A hospital cart is dressed as a toy roadster, and its tail wants a pair of tailpipe mouths on the left. They are for looks only: nothing flows through them.

- They sit on a dark apron that follows the car's curved tail, 2.7 mm under its surface.
- The bumper's opening leaves the apron bare. Seen from behind, with x outward from the centre plane and z above the floor, its edge runs level at z 153 out to x 164, then slopes down to x 207, z 106. The apron ends below at z 96.
- Nothing may stand out more than 5 mm from the tail's surface, where legs and door frames pass.
- The mouths must look deep, yet hold no dirt that a cloth can't reach.
- Twenty a year; wiped with disinfectant.

The trim has to fit a doubly curved tail, and only 20 are made a year. Sintering PA12 gives that shape without a tool.

The piece is a slice of the tail's own form, from 2.5 mm under the surface to 3.5 mm above it. Its back thus follows the apron at 0.2 mm, which is the glue line. Seen from behind it is a five-sided plate, about 87 wide and 32 high, with corners of 6 mm. Its outer edge slopes much as the bumper's opening does.

Two mouths are sunk into it, inside a rim 5 to 6 mm wide, with a web of a little over 4 mm between them. They are 4.3 mm deep in the middle, which casts a shadow but lets a cloth reach the floor, and leaves a floor of at least 1.6 mm. A plain cut from behind would hold dirt in its corners: the floor would meet the walls in a sharp edge and lean about 20° out over the level lower wall, and the outline's corners would be sharp at the web and 1 mm elsewhere. So each mouth is sunk square to the tail, with a flat floor. The floor's edge is rounded to 3 mm, and the outline's corners to 4 mm, which lets that rounding run on through them. Light paint sets the piece off from the dark apron and closes the sintered surface.

CAD program (build123d, mm):

```python
"""Left exhaust."""

from functools import cache
from build123d import *

WHEEL_D = 240
AXLE_Z = WHEEL_D / 2
SKIN_WALL = 2.5
CROWN_Z = 350
TAIL = [(42, 70), (15, 120), (-2, 160), (0, 187), (23, 196), (28, 240), (34, 286), (44, 297), (45, 321), (60, 318)]  # the boot lip has no overhang
LAMP = [(22, 70), (6, 120), (-1, 160), (1, 184), (20, 195), (27, 240), (37, 286), (45, 297), (47, 319), (63, 317)]
CHEEK = [(26, 70), (-4, 118), (-4, 157), (9, 172), (11, 207), (24, 238), (41, 278), (48, 296), (58, 308), (74, 312)]
CORNER = [(26, 70), (0, 115), (-2, 155), (3, 176), (4, 208), (19, 236), (33, 274), (44, 294), (59, 309), (75, 316)]
HAUNCH = [(2, 70), (3, 115), (5, 155), (6, 180), (7, 208), (10, 240), (14, 276), (21, 298), (35, 316), (54, 324)]
FLANK = [(2, 70), (3, 110), (5, 150), (6, 180), (7, 208), (8, 245), (10, 282), (14, 306), (25, 326), (46, 333)]
DOOR = [(0, 70), (1, 104), (6, 114), (8, 170), (9, 215), (10, 258), (11, 292), (15, 310), (19, 334), (40, 336)]
SCOOP = [(0, 70), (1, 106), (9, 114), (11, 170), (12, 215), (13, 255), (14, 288), (16, 308), (19, 334), (40, 336)]
SCUTTLE = [(0, 70), (1, 104), (3, 120), (5, 170), (6, 215), (8, 255), (10, 280), (15, 300), (25, 322), (48, 328)]
WING = [(2, 70), (3, 110), (4, 150), (5, 180), (6, 210), (7, 245), (11, 272), (19, 288), (34, 301), (60, 307)]
BROW = [(0, 70), (1, 100), (6, 112), (8, 160), (9, 195), (12, 222), (20, 246), (32, 264), (50, 278), (76, 288)]
NOSE = [(0, 70), (1, 98), (10, 106), (12, 150), (13, 185), (17, 212), (26, 238), (42, 258), (66, 274), (96, 286)]
RIBS = [  # from the tail round the right side to the nose: foot, heading of the inset, wall, two deck heights, end on the crown
    ((0, -229), 90, TAIL, (330, 347), (0, -10)),
    ((80, -223), 97, TAIL, (326, 345), (48, -10)),
    ((160, -204), 105, LAMP, (318, 344), (96, -4)),
    ((226, -183), 112, CHEEK, (324, 346), (130, 6)),
    ((268, -152), 125, CORNER, (330, 346), (148, 22)),
    ((273, -75), 158, HAUNCH, (336, 344), (156, 50)),
    ((275, 20), 178, FLANK, (335, 340), (158, 90)),
    ((274, 150), 180, DOOR, (337, 340), (158, 160)),
    ((272, 270), 180, DOOR, (337, 340), (158, 250)),
    ((271, 385), 180, SCOOP, (337, 340), (156, 320)),
    ((270, 485), 182, SCUTTLE, (333, 340), (150, 365)),
    ((269, 610), 190, WING, (321, 336), (138, 390)),
    ((262, 740), 208, BROW, (314, 336), (116, 404)),
    ((214, 801), 240, NOSE, (320, 340), (86, 411)),
    ((112, 826), 260, NOSE, (327, 344), (45, 414)),
    ((0, 834), 270, NOSE, (330, 345), (0, 415)),
]
SEAM_DEPTH = 0.8
EXHAUST, EXHAUST_WEB_X, EXHAUST_WEB = [(92, 123), (106, 138), (160, 138), (188, 106), (106, 106)], 136, 4
LENS_PROUD = 3.5


def outline(corners, radius, grow=0.0):
    """A polygon with round corners, grown or shrunk all round."""
    clockwise = sum(a[0] * b[1] - a[1] * b[0] for a, b in zip(corners, corners[1:] + corners[:1])) < 0
    with BuildSketch() as shape:
        Polygon(*(corners[::-1] if clockwise else corners), align=None)
        if grow:
            offset(amount=grow, kind=Kind.INTERSECTION)
        fillet(shape.vertices(), max(radius + grow, 1))
    return shape.sketch


def prism(sketch, start, end, on=Plane.XY):
    with BuildPart() as solid:
        extrude(on.offset(start) * sketch, end - start, dir=on.z_dir)
    return solid.part


def on_spline(points, t):
    """The point at t on the cubic B-spline with these control points, which wrap round."""
    k, f = int(t // 1), t % 1
    weights = ((1 - f) ** 3, 3 * f**3 - 6 * f**2 + 4, -3 * f**3 + 3 * f**2 + 3 * f + 1, f**3)
    return tuple(sum(w * points[(k + i - 1) % len(points)][axis] for i, w in enumerate(weights)) / 6 for axis in range(3))


@cache
def skin_lines(tucked):
    """Lines round the car from sill to crown, as points with normals. Tucked, as here, the tail draws in toward the sill."""
    half = []
    for foot, heading, wall, deck, crown in RIBS:
        if not tucked and wall[0][0] > wall[1][0]:
            wall = [(wall[2][0] - 4, wall[0][1]), (wall[2][0] - 2, wall[1][1]), *wall[2:]]
        rib = [Vector(*foot, z) + Vector(inset, 0).rotate(Axis.Z, heading) for inset, z in wall]
        tops = [rib[-1] + (Vector(*crown) - rib[-1]) * (k / 3) for k in (1, 2, 3)]
        rib += [Vector(p.X, p.Y, z) for p, z in zip(tops, (*deck, CROWN_Z))]
        half.append([tuple(p) for p in (*rib, rib[-1] * 2 - rib[-2], rib[0] * 2 - rib[1])])
    ribs = half + [[(-x, y, z) for x, y, z in rib] for rib in half[-2:0:-1]]
    level = cache(lambda v: [on_spline(rib, v) for rib in ribs])

    def point_and_normal(u, v):
        at = lambda du, dv: Vector(on_spline(level(v + dv), u + du))
        return at(0, 0), (at(0.01, 0) - at(-0.01, 0)).cross(at(0, 0.01) - at(0, -0.01)).normalized()

    return [[point_and_normal(u / 2, v / 3) for u in range(2 * len(ribs))] for v in range(3 * (len(ribs[0]) - 3) + 1)]


@cache
def skin(depth, tucked=True):
    """The solid under the car's surface, depth inside it."""
    lines, wires = skin_lines(tucked), []
    for line in lines:
        points = [p - normal * depth for p, normal in line]
        if line is lines[0] or line is lines[-1]:
            height = line[0][0].Z - depth * (line is lines[-1])
            points = [Vector(p.X, p.Y, height) for p in points]
        at = lambda k: points[k % len(points)]
        way = lambda k: (at(k + 1) - at(k - 1)) * (2 / 3) - (at(k + 2) - at(k - 2)) / 12
        stretch = lambda k: Edge.make_spline([at(k + i) for i in range(11)], [way(k), way(k + 10)], parameters=list(range(11)), scale=False)
        wires.append(Wire([stretch(k) for k in range(5, len(points), 10)]))
    return Solid.make_loft(wires)


def through_tail(sketch):
    return prism(sketch, 60, 250, Plane.XZ)


def layer(region, outer, inner):
    """What lies in a region between two depths of the skin."""
    with BuildPart() as piece:
        add(region)
        add(skin(outer), mode=Mode.INTERSECT)
        add(skin(inner), mode=Mode.SUBTRACT)
    return piece.part


def hollow(mouth):
    """A mouth's room, sunk square to the tail. Its flat floor is rounded into the walls, for the cloth."""
    x, z, _ = mouth.center()
    point, normal = skin(-LENS_PROUD).find_intersection_points(Axis((x, -300, z), (0, 1, 0)))[0]
    face = Plane(point, Vector(0, 0, 1).cross(normal), normal)
    with BuildPart() as room:
        add(prism(Pos(-x, -z) * mouth, -LENS_PROUD - SEAM_DEPTH, 20, face))
        fillet(room.faces().sort_by(Axis(face.origin, face.z_dir))[0].edges(), 3)
    return room.part


@cache
def make_right_exhaust():
    with BuildSketch() as mouths:
        add(outline(EXHAUST, 9, -5))
        with Locations((EXHAUST_WEB_X, AXLE_Z)):
            Rectangle(EXHAUST_WEB, 60, mode=Mode.SUBTRACT)
        fillet(mouths.vertices().filter_by(lambda v: abs(v.X - EXHAUST_WEB_X) < EXHAUST_WEB), 4)

    with BuildPart() as exhaust:
        add(layer(through_tail(outline(EXHAUST, 6)), -LENS_PROUD, SKIN_WALL))
        add([hollow(mouth) for mouth in mouths.sketch.faces()], mode=Mode.SUBTRACT)
    return exhaust.part


right = make_right_exhaust()

with BuildPart() as piece:
    add(right.mirror(Plane.YZ))

result = piece.part
```
